One rivet is to serve three joints in a hand clamp, so we need 150,000 a year. At each joint two outer steel sheets, 11.7 mm over their outsides, hold a 7 mm thick forged jaw between them. All holes are 6.5 mm.

Two of the joints are pivots, which turn by up to 50° every time the clamp is used, with a drop of oil at best. The worst one carries 7.3 kN across the rivet, through outer sheets 2 mm thick and 7.7 mm apart inside. The third joint doesn't move: there, raised faces bring the jaw to 7.6 mm and are brazed to the sheets. The rivet must not squeeze the sheets onto the jaw, and it is set at assembly, after everything around it has been hardened and plated. The heads lie where the user's hand can brush them.

Bending governs here, not shear. With 3.65 kN on each sheet and an effective arm of 3.1 mm, a 6.35 mm shank sees about 450 MPa; the shear is only some 115 MPa. Plain soft rivet steel would bend at that, so I use 16MnCr5 with a core of about 40 HRC. The shank is case hardened, because two of the joints turn on it almost dry.

The tail is masked from the carburizing and annealed by induction after the quench, which would otherwise leave it as hard as the core. It can then be formed into the second head on an orbital riveter, which doesn't need a heavy blow on the sheets. The blank is cold headed and nickel plated.

The shank leaves 0.15 mm of play in the 6.5 mm holes. Both heads are 9.5 mm across and 3 mm high, domed so that they don't catch the hand. The length between heads matches the 11.7 mm stack.

The part in FreeCAD (millimetres):

```python
"""Main rivet."""

import math

import FreeCAD as App
import Part
from FreeCAD import Vector

SIDE_PLAY = 0.35
PIN_PLAY = 0.15
MAIN_RIVET = (6.5, 9.5, 3)
JAW_T = 7
SHEET = 2
CHEEK = JAW_T / 2 + SIDE_PLAY + SHEET


def make_rivet(hole, head_d, head_h, grip):
    """As set, with a domed head at each end."""
    r = (hole - PIN_PLAY) / 2
    top = grip / 2 + head_h
    dome_r = ((head_d / 2) ** 2 + head_h ** 2) / (2 * head_h)
    half_angle = math.atan2(head_h, head_d / 2)
    mid_x = dome_r * math.sin(half_angle)
    mid_z = top - dome_r * (1 - math.cos(half_angle))

    bottom_pole = Vector(0, 0, -top)
    bottom_rim = Vector(head_d / 2, 0, -grip / 2)
    top_rim = Vector(head_d / 2, 0, grip / 2)
    top_pole = Vector(0, 0, top)
    shank = Part.makePolygon([
        bottom_rim,
        Vector(r, 0, -grip / 2),
        Vector(r, 0, grip / 2),
        top_rim,
    ])
    profile = Part.Wire([
        Part.Arc(bottom_pole, Vector(mid_x, 0, -mid_z), bottom_rim).toShape(),
        *shank.Edges,
        Part.Arc(top_rim, Vector(mid_x, 0, mid_z), top_pole).toShape(),
        Part.LineSegment(top_pole, bottom_pole).toShape(),
    ])
    return Part.Face(profile).revolve(Vector(0, 0, 0), Vector(0, 0, 1), 360)


result = make_rivet(*MAIN_RIVET, 2 * CHEEK)
Part.show(result)
```
